This arm swings a pair of rods at up to 900°/s, so it must be light. Datum: the shoulder axis; x runs to the elbow, z up, t along the axis from the arm's mid-plane. A reducer's output face lies at t 23: 63 mm wide, a 31.5 recess 5 deep, M6 threads on 50 mm every 45° except at 0°, where there is a 6 mm dowel hole. Round it a fixed ring, 136 mm wide, begins at t 22. A 16 mm stop pin must reach into it to t 38, on radius 56.5, 25° above x. A 6 mm setting pin passes on radius 54.5 at 5.5°. At x 260 two ball studs (M8, 10 mm pilot) seat at t ±23. Lead clips need M4 at x 96, z -8 on the side away from the motor, and on top at x 244. Loads: 180 N m from the drive, 635 N per rod, 19 kN at the stop pin. Yearly need: 600.

I mill it from 7075-T6 plate: strong for its mass, and free of tooling at this volume. The body is 40 mm wide, so its face at t 20 clears the ring by 2 mm. Only the tip has the 46 mm that the studs need. The outline tapers from a 42 mm radius at the hub to 10.5 at the elbow, as the bending moment falls.

Six triangular pockets, 28 mm deep, leave a 12 mm web with ribs between them. They all open on the side away from the motor.

A 62 mm pad rises 3 mm to meet the output, with a 4 mm spigot that centres the arm. A recess behind it leaves 15 mm under the seven M6 heads. A diamond pin clocks the arm without fighting the spigot.

The stop pin is pressed 27 mm deep: 19,000 / (16 x 27) = 44 MPa on average, but about 280 at the hole's mouth, since the blow lands outside the arm. 7075-T6 bears that.

The model, in build123d:

```python
"""Upper arm."""

import functools
import math
from build123d import *

ARM_L = 260
PITCH = {3: 0.5, 4: 0.7, 5: 0.8, 6: 1, 8: 1.25, 10: 1.5, 12: 1.75, 16: 1.5}  # coarse threads, but for M16, which is fine
TAP_DRILL = {3: 2.5, 4: 3.3, 5: 4.2, 6: 5, 8: 6.8, 10: 8.5, 12: 10.2, 16: 14.5}
CLEARANCE = {3: 3.4, 4: 4.5, 5: 5.5, 6: 6.6, 8: 9}
PILOT_PLAY = 0.03  # comes off each spigot
LEAD_IN = 0.5
PIN_PRESS = 0.02  # comes off the hole for a diamond pin's shank, by an undersize reamer
OUTPUT_T = 23
OUTPUT_PILOT_D = 31.5
OUTPUT_CIRCLE = 50
OUTPUT_SCREW_ANGLES = range(45, 360, 45)  # ISO 9409-1-50-7-M6; the dowel takes the eighth place
REDUCER_CIRCLE = 109
REDUCER_SCREW_ANGLES = range(28, 360, 45)
STOP_R, STOP_ANGLE, STOP_PIN = 56.5, 25, (16, 45)  # the stop pin's radius and angle about the shoulder, then its diameter and length
BETWEEN_SCREWS = [(a + 22.5) % 360 for a in REDUCER_SCREW_ANGLES]  # midway between the screws of the reducer's flange; the setting pin passes at the last of these angles
REDUCER_DOWEL_ANGLE, ZERO_ANGLE = BETWEEN_SCREWS[1], BETWEEN_SCREWS[7]
ZERO_D = 6
ARM_W, TIP_W, TIP_X = 40, 46, 238
HUB_R, BOSS_R = 42, 10.5
ARM_BACK = [(0, HUB_R), (135, 42.5), (254, 26.5)]  # an arc
ARM_BELLY = [(240, 4.5), (131, -6.5), (16, -38.8)]  # an arc
POCKET_DEPTH, POCKET_CORNER = 28, 3.5
POCKETS = [[(204, 30), (221, 7), (241, 25.5)], [(196, 32.5), (165, 4.5), (213, 8.5)], [(135, 37.5), (156, 2), (183, 32.5)],
           [(129, 39), (106, -6), (150, 1)], [(87, 38), (99, -8), (121, 37)], [(80, 39), (54, -18), (92, -9)]]
HUB_RECESS_D, HUB_PAD_D, SPIGOT_L = 66, 62, 4
ARM_DOWEL, ARM_DOWEL_DEPTH = (6, 8, 6), 9  # a diamond pin: diameter, length of its shank and of its head
STOP_PIN_DRILL, STOP_PIN_DEPTH = 15.5, 28
STOP_PIN_SEAT = STOP_PIN[0] - 0.03  # an undersize dowel reamer: a press fit
SIDE_HOLE_AT = (96, -8)
TOP_CLIP_X = 244
CLIP_THREAD_L = 8
STUD_PILOT_D = 10
STUD_SEAT_L = 5
STUD_THREAD = 8
UP = (Align.CENTER, Align.CENTER, Align.MIN)
DOWN = (Align.CENTER, Align.CENTER, Align.MAX)


def polar(r, angle):
    return r * math.cos(math.radians(angle)), r * math.sin(math.radians(angle))


def circle_of(d, angles):
    return [polar(d / 2, a) for a in angles]


def across(t):
    """The plane of x and z at t, which is the program's y; its normal points away from the motor."""
    return Plane.XZ.offset(-t)


def facing(at, way):
    return Plane(origin=at, z_dir=way).location


def rounded(corners):
    with BuildSketch() as sketch:
        Polygon(*[c[:2] for c in corners], align=None)
        for u, v, radius in corners:
            if radius:
                fillet(sketch.vertices().sort_by_distance((u, v, 0))[0], radius)
    return sketch.sketch


def section(*points):
    """The half section (radius, z) of a round piece."""
    with BuildSketch(Plane.XZ) as sketch:
        Polygon(*points, align=None)
    return sketch.sketch


@functools.cache
def drilled(d, depth):
    """A blind hole that runs down from z = 0 and ends in the drill's point."""
    with BuildPart() as hole:
        revolve(section((0, 1), (0, -depth - 0.3 * d), (d / 2, -depth), (d / 2, 1)), Axis.Z)
    return hole.part


@functools.cache
def tapped(d, depth):
    """A blind thread, drilled two pitches deeper."""
    with BuildPart() as hole:
        add(drilled(TAP_DRILL[d], depth + 2 * PITCH[d]))
        with Locations((0, 0, 1)):
            Cylinder(d / 2, depth + 1, align=DOWN)
    return hole.part


@functools.cache
def seat(d, depth):
    """A flat-bottomed bore with a lead-in."""
    with BuildPart() as hole:
        revolve(section((0, 0), (0, -depth), (d / 2, -depth), (d / 2, -LEAD_IN), (d / 2 + LEAD_IN, 0)), Axis.Z)
    return hole.part


@functools.cache
def stud_hole():
    with BuildPart() as hole:
        add(seat(STUD_PILOT_D, STUD_SEAT_L))
        Cylinder(STUD_THREAD / 2, TIP_W / 2, align=DOWN)
    return hole.part


REDUCER_DOWEL_AT, ZERO_AT = circle_of(REDUCER_CIRCLE, (REDUCER_DOWEL_ANGLE, ZERO_ANGLE))


def arm_outline():
    nose, chin = (Vector(ARM_L, 0) + Vector(polar(BOSS_R, a)) for a in (35, 200))
    with BuildSketch() as outline:
        with BuildLine():
            ThreePointArc(*ARM_BACK)
            Line(ARM_BACK[-1], nose)
            ThreePointArc(nose, (ARM_L, -BOSS_R), chin)
            RadiusArc(chin, ARM_BELLY[0], -11)
            ThreePointArc(*ARM_BELLY)
            ThreePointArc(ARM_BELLY[-1], (-HUB_R, 0), ARM_BACK[0])
        make_face()
        fillet(outline.vertices().sort_by_distance((*ARM_BACK[-1], 0))[0], 6)
    return outline.sketch


def arm_pockets():
    return [rounded([(*p, POCKET_CORNER) for p in corners]) for corners in POCKETS]


def top_clip_place():
    """On the arm's back, near the tip: x runs across the arm."""
    back = Edge.make_three_point_arc(*[(x, 0, z) for x, z in ARM_BACK])
    u = min((k / 500 for k in range(501)), key=lambda k: abs((back @ k).X - TOP_CLIP_X))
    return Plane(origin=back @ u, x_dir=(0, 1, 0), z_dir=(back % u).cross(Vector(0, 1, 0)))


side, floor = ARM_W / 2, POCKET_DEPTH - ARM_W / 2
with BuildPart() as arm:
    extrude(across(0) * arm_outline(), TIP_W / 2, both=True)
    with Locations((TIP_X, side, 0), (TIP_X, -side - 10, 0)):  # only the tip has the full width
        Box(2 * ARM_L, 10, 4 * HUB_R, align=(Align.MAX, Align.MIN, Align.CENTER), mode=Mode.SUBTRACT)
    with Locations(facing((0, side, 0), (0, 1, 0))):
        Cylinder(HUB_PAD_D / 2, OUTPUT_T - side, align=UP)
        Cylinder((OUTPUT_PILOT_D - PILOT_PLAY) / 2, OUTPUT_T - side + SPIGOT_L, align=UP)
    chamfer(arm.edges().group_by(Axis.Y)[-1], LEAD_IN)
    for pocket in arm_pockets():
        extrude(across(floor) * pocket, POCKET_DEPTH, dir=(0, -1, 0), mode=Mode.SUBTRACT)
    with Locations(facing((0, floor, 0), (0, -1, 0))):
        Cylinder(HUB_RECESS_D / 2, POCKET_DEPTH, align=UP, mode=Mode.SUBTRACT)
    with Locations(across(floor)):
        with Locations(*circle_of(OUTPUT_CIRCLE, OUTPUT_SCREW_ANGLES)):
            Hole(CLEARANCE[6] / 2, ARM_W)
    with Locations(across(side)):
        with Locations(ZERO_AT):
            Hole(ZERO_D / 2)
    with Locations(facing((OUTPUT_CIRCLE / 2, OUTPUT_T, 0), (0, 1, 0))):
        add(drilled(ARM_DOWEL[0] - PIN_PRESS, ARM_DOWEL_DEPTH), mode=Mode.SUBTRACT)
    x, z = polar(STOP_R, STOP_ANGLE)
    with Locations(facing((x, side, z), (0, 1, 0))):
        add(drilled(STOP_PIN_DRILL, STOP_PIN_DEPTH), mode=Mode.SUBTRACT)
        add(seat(STOP_PIN_SEAT, STOP_PIN_DEPTH - 0.5), mode=Mode.SUBTRACT)
    with Locations(*[facing((ARM_L, s * TIP_W / 2, 0), (0, s, 0)) for s in (-1, 1)]):
        add(stud_hole(), mode=Mode.SUBTRACT)
    with Locations(facing((SIDE_HOLE_AT[0], -side, SIDE_HOLE_AT[1]), (0, -1, 0)), top_clip_place().location):
        add(tapped(4, CLIP_THREAD_L), mode=Mode.SUBTRACT)

result = arm.part
```
